This piece joins a household water pump to its motor and carries both on a bracket. Measure from the shaft axis and the flange face toward the pump, depths toward the motor.

- Casing: four M8 screws on a 129 mm square, 13.5 mm deep. At 8 bar each pulls 4 kN. The casing's rim laps round the flange to 6.5 mm deep; inside, it is a square with bowed sides, 171 mm across their middles and 208.6 mm across the rounded corners.
- Seal cover: lies on the face, centred by its 150.4 mm bore. Its dish reaches 18.5 mm deep.
- Slinger: 30 mm across, 21 to 23 mm deep. The leakage it throws off must run out below.
- Bearing 6203: 40 mm across, 29.5 to 41.5 mm deep, thrust toward the pump.
- Motor frame: joint at 41.5 mm, bore 108.5 mm, four M5 tie rods at ±48.5 mm across and ±38.7 mm up, entering 11 mm. The rotor's air gap is 0.35 mm.
- Winding head: a ring, 66.8 mm inside and 96 outside, starts 38.5 mm deep.
- Bracket: two M8 bolts 111 mm apart, 94 mm below the axis.

Damp surroundings; 20,000 a year.

The bearing, the motor frame and the seal cover must share one axis, so a single casting locates all three. At 20,000 a year it is die-cast in A380, with the seats machined afterwards and the rest painted.

The 40 mm bearing seat and the 108.46 mm spigot for the frame both face the motor. They can be turned in one clamping, which matters because any offset between them comes out of the 0.35 mm air gap. The bearing's shoulder is on the pump side, where the thrust pushes, with 4 mm of metal behind it.

The flange is 4.5 mm thick with a rim turned back 6 mm. Bosses 16 mm across give each M8 screw its 13.5 mm of thread. Tightened to 5.6 kN, so that the joint stays shut, the thread sees 5,600 / (π × 8 × 13.5 / 2) = 33 MPa in shear. A 150.2 mm spigot centres the seal cover.

An 8 mm hole low in the hollow drains leakage. Its centre lies 68.5 mm below the axis and it runs on to 2.5 mm from the flange face, so it opens at the hollow's floor, 71.6 mm below the axis. A hole 3 mm higher that ends 9.5 mm from the face opens only 66.8 mm down, and leaves 5 mm of water against the bare spigot and the steel cover. About half a millilitre still stays, beyond the spigot's end. The 9 mm foot slots are open toward the motor, so the pump slides onto bolts already standing in the bracket.

CAD program (CadQuery, mm):

```python
"""Support. Flange, lantern, front bearing housing and foot; with stock, the raw casting.

z runs along the shaft toward the pump, y up; the flange face lies at z = -0.5.
"""

import math
import cadquery as cq

AXIS_H = 94
SHEET = 1.5
FLANGE_W = 153
FLANGE_BOW = 10.5
FLANGE_CORNER = 15
BOLT_SQUARE = 129
COVER_R = 77.2
COVER_T = 2
FACE_X, CENTRING_R = SHEET - COVER_T, COVER_R - COVER_T - 0.1
FRAME_FRONT = -42
FIN_PITCH = 8.6
TIE_W = 97
TIE_H = 9 * FIN_PITCH
REGISTER_R = 54.25
FRONT_BEARING = (17, 40, 12)
FRONT_SEAT = FRONT_BEARING[1]  # a spring behind the motor's rear bearing and the impellers' thrust keep this bearing on its shoulder
FOOT_SPAN = 111
FOOT_SLOT = 9
FOOT_X = -11


def outline(*corners):
    """A polygon; a third number rounds that corner."""
    sketch = cq.Sketch().polygon([c[:2] for c in corners + corners[:1]])
    for u, v, radius in (c for c in corners if len(c) == 3):
        sketch = sketch.vertices(cq.selectors.NearestToPointSelector((u, v, 0))).fillet(radius).reset()
    return sketch


def turned(*corners):
    """Revolves a half section of (r, z) corners."""
    return cq.Workplane("XZ").placeSketch(outline(*corners)).revolve(360, (0, 0, 0), (0, 1, 0))


def prism(sketch, z0, z1, draft):
    """Extrudes a sketch from z0 to z1, narrowing by the draft."""
    solid = cq.Workplane("XY").placeSketch(sketch).extrude(abs(z1 - z0), taper=draft)
    if z1 < z0:
        solid = solid.mirror("XY")
    return solid.translate((0, 0, z0))


def peg(d, z0, z1, draft=0.0):
    """A round boss or hole, d across at z0, narrowing by the draft toward z1."""
    tip = d / 2 - abs(z1 - z0) * math.tan(math.radians(draft))
    return turned((0, z0), (d / 2, z0), (tip, z1), (0, z1))


TIES = [(i * TIE_W / 2, j * TIE_H / 2) for i in (-1, 1) for j in (-1, 1)]
BOLTS = [(i * BOLT_SQUARE / 2, j * BOLT_SQUARE / 2) for i in (-1, 1) for j in (-1, 1)]


def flange(inset, z0, z1, draft):
    """A square plate with round corners and bowed sides, narrowing by the draft."""
    r = FLANGE_W ** 2 / (8 * FLANGE_BOW) + FLANGE_BOW / 2
    c = r - FLANGE_W / 2 - FLANGE_BOW  # the bow's centre lies this far beyond the axis
    reach = r - FLANGE_CORNER
    q = (math.sqrt(2 * reach ** 2 - c ** 2) - c) / 2  # centre of the corner rounding
    sections = []
    for z, i in ((z0, inset), (z1, inset + (z1 - z0) * math.tan(math.radians(draft)))):
        u, v = (r - i) * (q + c) / reach - c, (r - i) * q / reach
        m = FLANGE_W / 2 + FLANGE_BOW - i
        k = q + (FLANGE_CORNER - i) / math.sqrt(2)
        sections.append(
            cq.Workplane("XY", origin=(0, 0, z))
            .moveTo(u, -v)
            .threePointArc((m, 0), (u, v))
            .threePointArc((k, k), (v, u))
            .threePointArc((0, m), (-v, u))
            .threePointArc((-k, k), (-u, v))
            .threePointArc((-m, 0), (-u, -v))
            .threePointArc((-k, -k), (-v, -u))
            .threePointArc((0, -m), (v, -u))
            .threePointArc((k, -k), (u, -v))
            .close()
            .val()
        )
    return cq.Workplane(obj=cq.Solid.makeLoft(sections, True))


def lantern():
    """The room between seal cover and bearing wall."""
    return [(0, -26), (55.5, -26, 4), (71.8, -3, 4), (72.5, 9), (0, 9)]


stock = 0.0

seat, floor, centring = FRONT_SEAT / 2, FRAME_FRONT + FRONT_BEARING[2], CENTRING_R

foot = prism(
    outline((40, -AXIS_H), (75, -AXIS_H), (74, -AXIS_H + 6.8, 1.5), (40, -AXIS_H + 6.8, 1.5)), FOOT_X, -38, 1
)
web = (
    cq.Workplane("XY", origin=(0, 0, FOOT_X))
    .polyline([(70, -90), (74, -90), (73.5, -68), (70, -68)])
    .close()
    .workplane(offset=-28 - FOOT_X)
    .polyline([(70.6, -89.6), (73.4, -89.6), (73.3, -87), (70.6, -87)])
    .close()
    .loft()
)
half = FOOT_SLOT / 2
slot = (
    cq.Workplane("XZ", origin=(FOOT_SPAN / 2, -80, 0))
    .placeSketch(outline((half, -21, 4.4), (-half, -21, 4.4), (-half - 0.5, -45), (half + 0.5, -45)))
    .extrude(20)
)
foot = (
    foot.union(web)
    .union(prism(cq.Sketch().rect(3.8, 4.4), -4.5, FOOT_X, 1).translate((71.1, -69.7, 0)))
    .union(prism(cq.Sketch().rect(4.5, 14), FOOT_X + 1, -36, 1).translate((43.5, -83, 0)))  # inner gusset
    .union(prism(cq.Sketch().rect(4.9, 42), -4.5, -36, 1).translate((43.5, -59, 0)))
    .cut(slot)
)

support = flange(1.9, FOOT_X, FACE_X + stock, 1.5)
for x in (-115 / 2, 115 / 2):
    support = support.union(
        prism(cq.Sketch().rect(35, 26), FOOT_X, FOOT_X + 3.5, 1.5).translate((x, 13 - AXIS_H, 0))
    )
support = support.cut(flange(5.4, FOOT_X, -5, 3))
support = support.union(
    turned(
        (0, 8), (centring + stock, 8), (centring + 1.6 * stock, FACE_X), (78, -4), (59.8, -27, 5),
        (59, FRAME_FRONT - stock), (REGISTER_R - 0.02 + 1.4 * stock, FRAME_FRONT - stock),
        (REGISTER_R - 0.02 + stock, FRAME_FRONT - 4), (52.7, FRAME_FRONT - 4), (52.3, -29.5, 2),
        (seat + 4.6, -29.5, 2), (seat + 4, FRAME_FRONT), (seat - stock, FRAME_FRONT),
        (seat - 2 * stock, floor - stock), (16, floor - stock), (15.8, floor + 1), (0, floor + 1),
    )
)
support = support.union(foot).union(foot.mirror("YZ"))
for x in (-67, 67):  # arches under the feet
    support = support.cut(
        turned((0, -39), (6, -39), (5.5, FOOT_X), (5.7, FOOT_X + 5), (0, FOOT_X + 5)).translate((x, -AXIS_H - 1.5, 0))
    )
for x, y in BOLTS:
    support = support.union(peg(16, -4, -16, 2).translate((x, y, 0)))
    support = support.cut(peg(8 - 4 * stock, -17, 1, 3 * stock).translate((x, y, 0)))
for x, y in TIES:
    support = support.union(peg(10.5, -14, FRAME_FRONT - stock, 1).translate((x, y, 0)))
    support = support.cut(peg(3.9, FRAME_FRONT - 1, FRAME_FRONT + 14, 1).translate((x, y, 0)))
    if not stock:
        support = support.cut(peg(5, FRAME_FRONT, FRAME_FRONT + 12).translate((x, y, 0)))
        support = support.cut(peg(4.2, FRAME_FRONT, FRAME_FRONT + 14.5).translate((x, y, 0)))
support = support.cut(turned(*lantern()))
support = support.cut(peg(18.4, -30, -25, 3))
support = support.cut(peg(8, -32, -3, 1.5).translate((0, -68.5, 0)))  # drains the lantern from its floor

result = support
```
